A steel clamping screw locks a microscope's head to the round neck of its stand, and it needs a finger grip. The screw lies level and radial. Measured outward from the neck's surface with the head clamped, its plain 4.00 mm end finishes at 20.5 mm.

The head turns above it. Its flat underside lies 4.0 mm over the screw's axis and sweeps out to 13 mm from the neck, so whatever is within that reach has to pass underneath. Farther out it is free up to 26 mm from the neck, provided that the eyepieces are swung fully apart before the head is turned; they then pass 15 mm above the screw's axis. Closer together, they dip into this space.

Clamping takes 300 N mm from thumb and finger. The grip stays on the screw for good and may not turn on it. It must also leave room between itself and the neck. Indoor use, ethanol wipes. One per microscope makes 2,000 a year.

The head's underside decides the diameter out to 13 mm from the neck: 4.0 mm above the axis allows a radius just under 4 mm, so the knob is 7.8 mm thick there and passes with 0.1 mm to spare. That is too thin to grip: on smooth metal, with a skin friction of 0.5, 300 N mm on 7.8 mm takes a pinch of 77 N, and many people manage only about 50 N. Length doesn't lower that. So from 14 mm off the neck to its outer end the knob widens to 16 mm across, 1 mm beyond the reach of the head's underside and 7 mm below the eyepieces, and is knurled lengthwise; even without the knurl's help the pinch then falls to 38 N.

It is turned from aluminium 6061 and anodised black. A set screw can work loose, and the grip is to stay on for good, so it is pressed on. The bore is 3.97 mm for the 4.00 mm screw, 11 mm deep, with the drill's relief behind it. With friction of 0.1, a pressure of 11 MPa over that length already carries 300 N mm. The wall around the bore is 1.9 mm at its thinnest.

Pressed home, the knob begins 9.5 mm from the neck. The outer end is closed, and the grip is bevelled at both ends, so no edge or screw end meets the fingers.

The model, in CadQuery:

```python
"""Head knob. z = 0 is its inner end, 9.5 mm from the neck; z points outward along the screw."""

import cadquery as cq

PRESS = 0.03
HEAD_KNOB_L = 16
EDGE = 0.25
GRIP_D, GRIP_Z = 16, 4.5  # the wide grip begins 14 mm from the neck, clear of the turning head
GROOVES, GROOVE_DEPTH = 50, 0.3

# Straight knurl: each groove is cut by a square bar set on its corner
knurl = (
    cq.Workplane("XY")
    .polarArray(GRIP_D / 2, 180 / GROOVES, 360, GROOVES)
    .polygon(4, 2 * GROOVE_DEPTH)
    .extrude(HEAD_KNOB_L)
)

# Half outline as (radius, z), revolved about z, with both bottom edges broken
result = (
    cq.Workplane("XZ")
    .polyline([
        ((4 - PRESS) / 2, 0),
        (7.8 / 2, 0),
        (7.8 / 2, GRIP_Z),
        (GRIP_D / 2 - 0.5, GRIP_Z),
        (GRIP_D / 2, GRIP_Z + 0.5),
        (GRIP_D / 2, HEAD_KNOB_L - 1.5),
        (GRIP_D / 2 - 1, HEAD_KNOB_L),
        (0, HEAD_KNOB_L),
        (0, 12.7),
        (3.8 / 2, 12),
        (3.8 / 2, 11),
        ((4 - PRESS) / 2, 11),
    ])
    .close()
    .revolve(360, (0, 0), (0, 1))
    .faces("<Z")
    .edges()
    .chamfer(EDGE)
    .cut(knurl)
)
```
